At the end of a robot arm, a small motor driver module needs a housing on the side of a 44 mm square metal block, 96 mm long, that hangs below a round cup 89 mm across. With the datum at the middle of the block's top, z down and x out through the mounting face at x = 22, the block offers M3 threads, 6 mm deep, at y = -16, z = 41 and at y = 16, z = 66. Cables come down through an 11 mm hole in the cup at x = 29. The module measures 20 × 49 × 17 mm, the 17 along x. A 4 mm camera lead comes in from the left on one arm and from the right on the other, near z = 89. To work, the arm turns this whole end upside down, with the cup below the block. It works outdoors in dry weather and may meet a shower; 120 a year.

A hood open toward the block does the job: the metal face closes its back, and only where the box runs on past the block's end does it need a back wall of its own. Laser-sintered PA12, dyed black, gives the posts and slopes in one piece without a mould.

It stands 34 mm off the block, is 50 mm wide and 113 mm long. That takes the module, which is glued to the outer wall, and leaves 14.5 mm behind it for cables. The top is open under the cup's cable hole. The lower end slopes back toward the block. Walls are 2.5 mm, and 3.5 mm at the sides; the lower slope thins to 2.2 mm at its foot, and the top is 3.2 mm.

Two 10 mm posts run through to the block. Their screws sit deep in 6.5 mm bores with 5 mm of nylon under the heads, so M3 × 10 screws reach 5 mm into the block. A 6 mm hole through both sides takes the camera lead from either, and one box fits both arms.

The top's opening ends at x = 36, 1.5 mm past the cable hole, which puts its outer corners 41.9 mm from the cup's axis, under the cup. Ending at x = 43, it would put them at 48.1 mm, 3.6 mm beyond the cup's edge, and let a shower in. At assembly, silicone closes the joints with cup and block and the gap round the lead. It also fills the cup's cable hole round the cables, as the cup has drain holes and isn't tight itself. A plug closes the side hole without a lead, which would otherwise stand open above the module when the arm is turned up.

The model, in CadQuery:

```python
"""Driver box. The origin lies 115 mm above the middle of the block's top, with z down; x and y run against the brief's, so the mounting face is at x = -22."""

import cadquery as cq

CLEARANCE = 3.4
COUNTERBORE = 6.5
DRIVE_END = 115
CLAMP_W = 44
CLAMP_END = 211
BOX_DEPTH, BOX_END, BOX_WALL, BOX_SCREWS, BOX_CABLE_Z = 34, 228, 2.5, ((16, 156), (-16, 181)), 204

x0, x1, half, wall = -CLAMP_W / 2, -CLAMP_W / 2 - BOX_DEPTH, CLAMP_W / 2 + 3, BOX_WALL

box = (
    cq.Workplane("XZ")
    .polyline([
        (x0, DRIVE_END + 0.3), (x1 + 12, DRIVE_END + 0.3), (x1, DRIVE_END + 14),
        (x1, BOX_END - 34), (x1 + 22, BOX_END), (x0, BOX_END),
    ])
    .close()
    .extrude(half, both=True)
    .faces("<Y or >Y")
    .edges("not(<Z or >X)")
    .fillet(2)
)

cavity = (
    cq.Workplane("XZ")
    .polyline([
        (x0, DRIVE_END), (x1 + 20, DRIVE_END), (x1 + 20, DRIVE_END + wall + 1),
        (x1 + 13, DRIVE_END + wall + 1), (x1 + wall, DRIVE_END + 15),
        (x1 + wall, BOX_END - 35), (x1 + 23, BOX_END - wall),
        (x0 - wall, BOX_END - wall), (x0 - wall, CLAMP_END - 2), (x0, CLAMP_END - 2),
    ])
    .close()
    .extrude(half - wall - 1, both=True)
)
box = box.cut(cavity)  # the top's opening ends under the cup

posts = cq.Workplane("YZ", origin=(x1 + 1, 0, 0)).pushPoints(BOX_SCREWS).circle(10 / 2).extrude(BOX_DEPTH - 1)
screw_holes = cq.Workplane("YZ", origin=(x1, 0, 0)).pushPoints(BOX_SCREWS).circle(CLEARANCE / 2).extrude(BOX_DEPTH)
counterbores = cq.Workplane("YZ", origin=(x1, 0, 0)).pushPoints(BOX_SCREWS).circle(COUNTERBORE / 2).extrude(BOX_DEPTH - 5)
box = box.union(posts).cut(screw_holes).cut(counterbores)

cable_hole = cq.Workplane("XZ", origin=(x0 - 9, 0, BOX_CABLE_Z)).circle(6 / 2).extrude(half, both=True)
box = box.cut(cable_hole)  # the camera's lead takes one side; a plug closes the other

result = box
```
